A drone lands on the ends of its four arms. We need 12,000 landing feet a year, one shape for all four places.

Datum: motor axis at the arm's underside, X toward the tip, Z up. The arm is 5.5 mm thick. Its tip, symmetric about X, has corners (25.6, 0), (22, 4), (16, 7.2) and (10.3, 8.7), with radii 2, 10, 15 and 2. A window in it has corners (20.7, 0), (18.7, 2.2), (11.6, 3.5) and (8.9, 0).

Motor screws are M3 and come from below, in slots at 45° to X, anywhere from 8 to 9.5 mm from the axis. Their heads are 5.7 mm across. They hold the foot as well; until the motors are fitted, one screw does. The motor's shaft clip needs 6.5 mm clear.

The lowest screw head on the body is at Z -7.2 and must stay off flat ground. The craft weighs 0.7 kg.

Landing shock and scraping call for something tough and soft, and 12,000 a year pays for a mould, so the skid is injection moulded in TPU.

The body is 6 mm deep, and a raised foot near the tip adds 3 mm. That puts the ground at Z -9, 1.8 mm below the lowest screw head. Arms that sag under the craft's weight use some of it up. Each foot carries 0.7 × 9.81 / 4 = 1.72 N, 94 mm out from the last body screw on the front arms and 132 mm on the rear ones. Taken as 10.8 mm wide (I = 150 mm⁴), the arms sag F L³ / 3 E I = 0.45 and 1.3 mm in phenolic laminate of 7 GPa, which leaves the heads at least 1.8 - 1.3 = 0.5 mm. In carbon fibre sheet of 55 GPa they sag less than 0.2 mm.

A foot of 1.5 mm would give the heads only 0.3 mm, and on phenolic arms they would touch. At 3 mm they stay clear with either sheet at rest; a hard landing can still bring them down.

Four slots follow the motor screws. Each is counterbored 6.1 mm wide from below and leaves a 2 mm floor under the head, so the heads seat 4 mm deep and do not scrape. The motors are clamped through this soft floor, which creeps and lets the screws lose their tension. The motor screws therefore go in with medium thread lock, or a motor could work loose in flight. It keeps them from turning out but doesn't bring their tension back, so a motor that shows play needs its screws drawn up again with fresh thread lock. The frame is sold without motors, so its instructions must say this.

With one screw fitted, the skid could turn. A lip as high as the arm therefore wraps the tip from X 11 outward, with 0.15 mm of play. It also shields the laminate's edge.

Pockets from the arm's side, 4 mm deep, save mass and even out the walls as far as X 19.8; one clears the shaft clip. The tip beyond them is solid, 9 mm deep at the foot, and may show sink marks. The shape is symmetric about X, so it fits every arm.

CAD program (FreeCAD, mm):

```python
"""Skid. z = 0 lies against the arm; the lip wraps the arm's tip."""

import math

import FreeCAD as App
import Part
from FreeCAD import Vector

ARM_T = 5.5
DRAFT = 1
M3_CLEAR = 3.2
LEAD_IN = 0.4
MOTOR_CIRCLES = (16, 19)  # four M3 slots take both bolt circles of 22xx and 23xx motors
MOTOR_SLOT_ANGLE = 45
MOTOR_RELIEF_D = 6.5  # for the clip of the motor's shaft
PAD = [(25.6, 0, 2), (22, 4, 10), (16, 7.2, 15), (10.3, 8.7, 2), (7.4, 11.9, 1.5), (2.8, 11.5, 1.5), (0.6, 8.8, 2),
       (-2.4, 8.8, 2), (-5.2, 11.6, 1.5), (-9.2, 11.9, 1.5), (-12.4, 8.2, 6), (-18.5, 4.7, 12)]
TIP_WINDOW = [(20.7, 0, 1.5), (18.7, 2.2, 1.5), (11.6, 3.5, 1.1), (8.9, 0, 1.1)]
SKID = [(29.2, 0, 1.8), (23.8, 5.6, 14), (16.6, 9.3, 20), (9.6, 11.1, 15), (4.4, 10.9, 2), (1.1, 8.3, 2),
        (-2, 8.3, 2), (-5.2, 11.3, 1.5), (-8.7, 11.6, 1.5), (-14.2, 7.2, 5), (-16.1, 4.6, 2), (-16.1, 0, 0)]
SKID_T, SKID_FLOOR = 6, 2  # with its foot it reaches below every screw head
HEEL_POCKET = [(-5.4, 0, 0.8), (-9.5, 2.6, 2), (-11.6, 6, 1), (-13.9, 3.9, 1), (-13.9, 0, 0)]  # cored from the arm's side
FLANK_POCKET = [(11.5, 5, 0.8), (19.8, 3.5, 0.7), (15.7, 6.9, 4), (11.5, 8.1, 0.8)]
SKID_BORE = 6.1  # for the motor screws' heads; they bear on a soft floor, so fit them with medium thread lock
SKID_NOTCH_D = 1.6
LIP_FROM, LIP_H, LIP_PLAY = 11, ARM_T, 0.15
FOOT = [(28, 0, 1), (24.2, 4, 8), (20.4, 6.2, 0.6), (19.4, 4.8, 0.6), (22.6, 2.3, 3), (23, 0, 0)]
FOOT_H = 3  # keeps the body's screw heads 1.8 off the ground, as phenolic arms sag by up to 1.3
RIBS, RIB_PITCH, RIB_L, RIB_W, RIB_H = 4, 1.3, 8, 0.7, 0.4

DOWN = Vector(0, 0, -1)
SLOPE = math.tan(math.radians(DRAFT))


def contour(corners, play=0):
    """The arcs that round the corners, counterclockwise, moved outwards by the play.

    Each is a centre, a radius (negative in a hollow) and the angles of its ends' outward normals.
    """
    points = [Vector(x, y, 0) for x, y, _ in corners]
    arcs = []
    for before, corner, after, (*_, radius) in zip(points[-1:] + points, points, points[1:] + points[:1], corners):
        come, go = (corner - before).normalize(), (after - corner).normalize()
        turn = math.atan2(come.cross(go).z, come.dot(go))
        reach = radius * math.tan(abs(turn) / 2)
        radius = math.copysign(radius, turn)
        centre = corner - come * reach - Vector(come.y, -come.x, 0) * radius
        start = math.atan2(-come.x, come.y)
        arcs.append((centre, radius + play, start, start + turn))
    return arcs


def slot(centre, travel, width, angle):
    """The two arcs of a slot, with the travel between their centres."""
    angle = math.radians(angle)
    reach = Vector(math.cos(angle), math.sin(angle), 0) * (travel / 2)
    quarter = math.pi / 2
    return [(centre + reach, width / 2, angle - quarter, angle + quarter),
            (centre - reach, width / 2, angle + quarter, angle + 3 * quarter)]


def arc_points(arc, inset=0, z=0):
    """Start, middle and end of an arc."""
    centre, radius, start, end = arc
    return [centre + Vector((radius - inset) * math.cos(a), (radius - inset) * math.sin(a), z)
            for a in (start, (start + end) / 2, end)]


def outline_face(arcs, inset=0, z=0):
    """A face inside the arcs and the lines that join them."""
    edges = []
    for arc, following in zip(arcs, arcs[1:] + arcs[:1]):
        start, middle, end = arc_points(arc, inset, z)
        edges.append(Part.Arc(start, middle, end).toShape())
        edges.append(Part.LineSegment(end, arc_points(following, inset, z)[0]).toShape())
    return Part.Face(Part.Wire(edges))


def drafted(arcs, height, angle=DRAFT):
    """The outline drawn out along Z, narrowing as it goes."""
    inset = abs(height) * math.tan(math.radians(angle))
    faces = [outline_face(arcs), outline_face(arcs, inset, height)]
    for before, arc in zip(arcs[-1:] + arcs, arcs):
        a, b = arc_points(before)[2], arc_points(arc)[0]
        c, d = arc_points(arc, inset, height)[0], arc_points(before, inset, height)[2]
        faces.append(Part.Face(Part.makePolygon([a, b, c, d, a])))
        centre, _, start, end = arc
        side = Part.LineSegment(b, c).toShape()
        faces.append(side.revolve(centre, Vector(0, 0, end - start), math.degrees(abs(end - start))))
    return Part.makeSolid(Part.Shell(faces))


def along(half):
    """The whole of an outline that is symmetric about an arm's axis."""
    return [c for c in half if c[1] or c[2]] + [(x, -y, radius) for x, y, radius in reversed(half) if y]


SLOT_R = sum(MOTOR_CIRCLES) / 4
SLOT_TRAVEL = (MOTOR_CIRCLES[1] - MOTOR_CIRCLES[0]) / 2


def motor_slots(width):
    slots = []
    for i in range(4):
        angle = MOTOR_SLOT_ANGLE + 90 * i
        a = math.radians(angle)
        slots.append(slot(Vector(math.cos(a), math.sin(a), 0) * SLOT_R, SLOT_TRAVEL, width, angle))
    return slots


def skid_pockets():
    depth = SKID_T - SKID_FLOOR
    radius = MOTOR_RELIEF_D / 2
    relief = Part.makeCone(radius, radius - depth * SLOPE, depth, Vector(0, 0, 0), DOWN)
    heel = drafted(contour(along(HEEL_POCKET)), -depth)
    flank = drafted(contour(FLANK_POCKET), -depth)
    return [relief, heel, flank, flank.mirror(Vector(0, 0, 0), Vector(0, 1, 0))]


# Sole
notch = Part.makeCone(SKID_NOTCH_D / 2, SKID_NOTCH_D / 2 + SKID_T * SLOPE, SKID_T, Vector(*SKID[-1][:2], 0), DOWN)
sole = drafted(contour(along(SKID)), -SKID_T).cut(notch)
sole = sole.makeChamfer(LEAD_IN, [e for e in sole.Edges if e.BoundBox.ZMax < -SKID_T + 0.01])

# Lip
lip = drafted(contour(along(SKID)), LIP_H)
lip = lip.cut(drafted(contour(along(PAD[:6]), LIP_PLAY), LIP_H, -DRAFT))
tip = Part.Face(Part.makePolygon([
    Vector(LIP_FROM, -15, 0), Vector(40, -15, 0), Vector(40, -15, LIP_H),
    Vector(LIP_FROM + LIP_H * SLOPE, -15, LIP_H), Vector(LIP_FROM, -15, 0),
])).extrude(Vector(0, 30, 0))
lip = lip.common(tip)

# Foot and ribs
foot = outline_face(contour(along(FOOT)), z=-SKID_T).extrude(DOWN * FOOT_H)
ribs = []
for i in range(RIBS):
    centre = Vector((i - (RIBS - 1) / 2) * RIB_PITCH, 0, 0)
    ribs.append(outline_face(slot(centre, RIB_L - RIB_W, RIB_W, 90), z=-SKID_T).extrude(DOWN * RIB_H))

part = sole.fuse([lip, foot] + ribs).removeSplitter()

# Window, motor screws and pockets
cuts = [drafted(contour(along(TIP_WINDOW)), -SKID_T, -DRAFT)]
cuts += [outline_face(s).extrude(DOWN * SKID_T) for s in motor_slots(M3_CLEAR)]
cuts += [drafted(s, SKID_FLOOR - SKID_T, -DRAFT).translated(DOWN * SKID_FLOOR) for s in motor_slots(SKID_BORE)]
cuts += skid_pockets()

result = part.cut(cuts).removeSplitter()
Part.show(result)
```
